- This piece replaces the right hand of a toy robot. It should look like a short gun with a ring of five barrels, and shoots nothing.
- It turns by hand about the forearm's axis, all round, and stays where it is left.
- Heights are from the wrist's end face, outward positive.
- Wrist: two shells close round the piece. Their wall runs from 0 to -1.6 mm and leaves a 16.2 mm hole.
- Brake: an O-ring 16 × 2 mm behind the wall, squeezed to 1.5 mm, for 0.05 to 0.08 N·m.
- Inside the wrist there is room for 23 mm across, to -10.5 mm, where the wall round a screw begins.
- The barrels should not stand out more than 15 mm, and need blunt ends.
- Made 100,000 times a year, in a tool with no more than two side slides.

The wrist asks for a neck between two wider ends. That groove cannot be drawn along the axis, so two slides form it, and everything else draws along the axis. The material is ABS, moulded in its colour.

The neck is 16 mm across. Its flange, 20.6 mm by 2 mm, begins at -3.1 mm and leaves the ring 1.5 mm behind the wall. Outside, a 20 mm drum covers the hole and stands 0.05 to 0.15 mm off the wrist.

The drum is 6.3 mm high. It is hollow from the arm's side, under a floor of 1.6 mm. Its side wall stays 3.7 mm thick, and may sink a little.

Five barrels stand on a radius of 5.8 mm. They are 4.1 mm thick at the foot, step down to about 3 mm, and end at 11.3 mm with rounded rims. Neighbours are 2.7 mm apart, which leaves sound steel between them in the mould. Holes 1 mm deep suggest the muzzles.

The part in build123d (millimetres):

```python
"""Cannon."""

import math
from build123d import *

WALL = 1.6
LEAD = 0.3  # chamfer on the flange's inner end
JOURNAL_D = 16
FLANGE_D = 20.6
FLANGE_T = 2
RING_GAP = 1.5
FLANGE_Z = -WALL - RING_GAP
CANNON_D, CANNON_L, BARRELS, BARREL_R, MUZZLE = 20, 6.3, 5, 5.8, 11.3


def segments(points):
    """Start, middle and end of each line and arc through corners (X, Y), or (X, Y, radius) where they are rounded."""
    area = sum(a[0] * b[1] - a[1] * b[0] for a, b in zip(points, (*points[1:], points[0])))
    corners = [(Vector(p[:2]), p[2] if len(p) > 2 else 0) for p in (points if area > 0 else points[::-1])]
    arcs, out = [], []
    for (a, _), (b, r), (c, _) in zip(corners[-1:] + corners, corners, corners[1:] + corners[:1]):
        u, v = (a - b).normalized(), (c - b).normalized()
        half = math.acos(max(u.dot(v), -1)) / 2
        arcs.append((b + u * r / math.tan(half), b + (u + v).normalized() * (r / math.sin(half) - r) if r else b, b + v * r / math.tan(half)))
    for arc, onward in zip(arcs, arcs[1:] + arcs[:1]):
        out += [arc, (arc[2], (arc[2] + onward[0]) / 2, onward[0])]
    return [s for s in out if (s[0] - s[2]).length > 1e-6]


def outline(points):
    """A flat face through such corners."""
    face = Face(Wire([Edge.make_line(a, c) if (a + c - b * 2).length < 1e-9 else Edge.make_three_point_arc(a, b, c) for a, b, c in segments(points)]))
    return face if face.normal_at().Z > 0 else -face


def half_section(profile):
    """A face to revolve about Z, through corners (radius, height) or (radius, height, fillet)."""
    return Plane.XZ * outline(profile)


def turned(profile, at=Plane.XY):
    return at * Solid.revolve(half_section(profile), 360, Axis.Z)


def journal(outer):
    """Profile of a hollow journal with its flange, joined to what lies outside the wall."""
    r, f, bore = JOURNAL_D / 2, FLANGE_D / 2, JOURNAL_D / 2 - WALL
    foot = FLANGE_Z - FLANGE_T
    return ((bore, foot - 0.1), (f - LEAD, foot), (f, foot + LEAD), (f, FLANGE_Z - 0.05), (r, FLANGE_Z + 0.05), (r, 0.05), *outer)


r, floor = CANNON_D / 2, CANNON_L - 1.2
with BuildPart() as cannon:
    revolve(half_section(journal(((r, 0.15), (r - 0.2, CANNON_L, 0.4), (r - 1.6, CANNON_L), (r - 1.8, floor), (0, floor), (0, floor - WALL),
                                  (JOURNAL_D / 2 - WALL - 0.15, floor - WALL)))))
    with PolarLocations(BARREL_R, BARRELS, start_angle=180):
        add(turned(((0, floor - 0.5), (2.05, floor - 0.5), (1.95, 8.2), (1.6, 8.5), (1.5, MUZZLE, 0.6), (0.6, MUZZLE), (0.55, MUZZLE - 1),
                    (0, MUZZLE - 1))))

result = cannon.part
```
